Each jig saw is packed with one blade for wood. The saw cuts on the upstroke, 22 mm long, and must get through a 60 mm board.

Lengths are from the blade's upper end:
- Chuck: takes a T-shank 6.3 mm wide and 8.9 over the lugs, in a slot 1.6 mm wide. The lugs rest on a floor at 11.2 mm. A pin clamps the flat side at 7 mm.
- Guide roller: its groove, 1.85 mm wide, bears on the blade's back 4 mm behind the shank's centre line, anywhere from 19.7 to 43.2 mm. It comes nearest to the shank with the orbit off, when its lever stands forward and lifts it.
- Sole: at the top of the stroke the work face is at 55.2 mm.

A jam pulls with 450 N. The blade must run free in its cut, including gentle curves. Make 100,000 a year.

Teeth must reach past 55.2 + 60 = 115 mm at the top of the stroke. The last tip is at 123 mm, and the blade is 132 mm long.

It is blanked from hardened spring steel strip 1.2 mm thick, which fits the 1.6 mm slot. The lugs are 2.6 mm long and end at 11.2 mm, on the chuck's floor. In a jam they shear at 450 / (2 x 2.6 x 1.2) = 72 MPa, and the narrowest toothed section, 6.4 mm², pulls at 450 / 6.4 = 70 MPa.

The back is straight from 19 mm on, where the shank ends. With the orbit off the roller reaches up to 19.7 mm. If the back were straight only from 21 mm on, the roller would run over the corner there at the bottom of each stroke, and the blade would jolt by 0.2 mm.

There are 26 teeth at 4 mm pitch and 1.6 mm deep, coarse enough to clear wood chips. Their steep faces look toward the shank, so they cut while rising. Their backs are ground at 60° from alternate sides, which gives sharp outer points.

The teeth aren't set. Instead both sides are ground thinner toward the back, to 0.8 mm. The grinding is 6.4 mm wide, so that it starts at the tooth roots. If it were only 2.8 mm wide, the blade would be as thick as its cut for 5.2 mm behind the tips: it would rub, and bind in curves.

CAD program (FreeCAD, mm):

```python
"""Blade."""

from math import radians, tan

import FreeCAD as App
import Part
from FreeCAD import Vector

BLADE_L, BLADE_T, TOOTH_PITCH, TOOTH_FROM, TOOTH_COUNT, TOOTH_BEVEL, BEVEL_L = 132, 1.2, 4, 23, 26, 60, 2.6
BACK_FROM, BACK_THIN, BACK_W = 19, 0.2, 6.4  # straight from the shank's end, for the roller; each side is ground thinner from the tooth roots to the back


def blade_teeth():
    """Each tooth's tip and the root that its back falls to."""
    return [((TOOTH_FROM + k * TOOTH_PITCH, -4), (TOOTH_FROM + (k + 1) * TOOTH_PITCH, -2.4)) for k in range(TOOTH_COUNT)]


def blade_flat():  # T-shank
    shank = [(0, 0.8), (3, 3.15), (8.6, 3.15), (8.6, 4.45), (11.2, 4.45), (11.2, 3.15), (19, 3.15)]
    edge = [(TOOTH_FROM, -2.4), *(p for pair in blade_teeth() for p in pair), (BLADE_L - 2, -2.4), (BLADE_L, -0.4)]
    return [(x, -y) for x, y in shank] + edge + [(BLADE_L - 4, 4), (BACK_FROM, 4)] + shank[::-1]


def prism(points, direction):
    return Part.Face(Part.makePolygon(points + points[:1])).extrude(direction)


blade = prism([Vector(x, y, 0) for x, y in blade_flat()], Vector(0, 0, BLADE_T))

for face, way in ((0, 1), (BLADE_T, -1)):
    ground = [(4, face), (4, face + way * BACK_THIN), (4 - BACK_W, face)]
    blade = blade.cut(prism([Vector(BACK_FROM, y, z) for y, z in ground], Vector(BLADE_L - BACK_FROM, 0, 0)))

rise = BLADE_T / tan(radians(TOOTH_BEVEL))
for k, (tip, root) in enumerate(blade_teeth()):  # the backs are bevelled from alternate sides
    along = Vector(root[0] - tip[0], root[1] - tip[1], 0).normalize()
    across = Vector(-along.y, along.x, 0)
    start = Vector(tip[0], tip[1], 0) - along * 0.5
    low, high = (0, BLADE_T) if k % 2 else (BLADE_T, 0)
    bevel = [start + across * u + Vector(0, 0, z) for u, z in ((0, low), (rise, high), (0, high))]
    blade = blade.cut(prism(bevel, along * (BEVEL_L + 0.5)))

result = blade
Part.show(result)
```
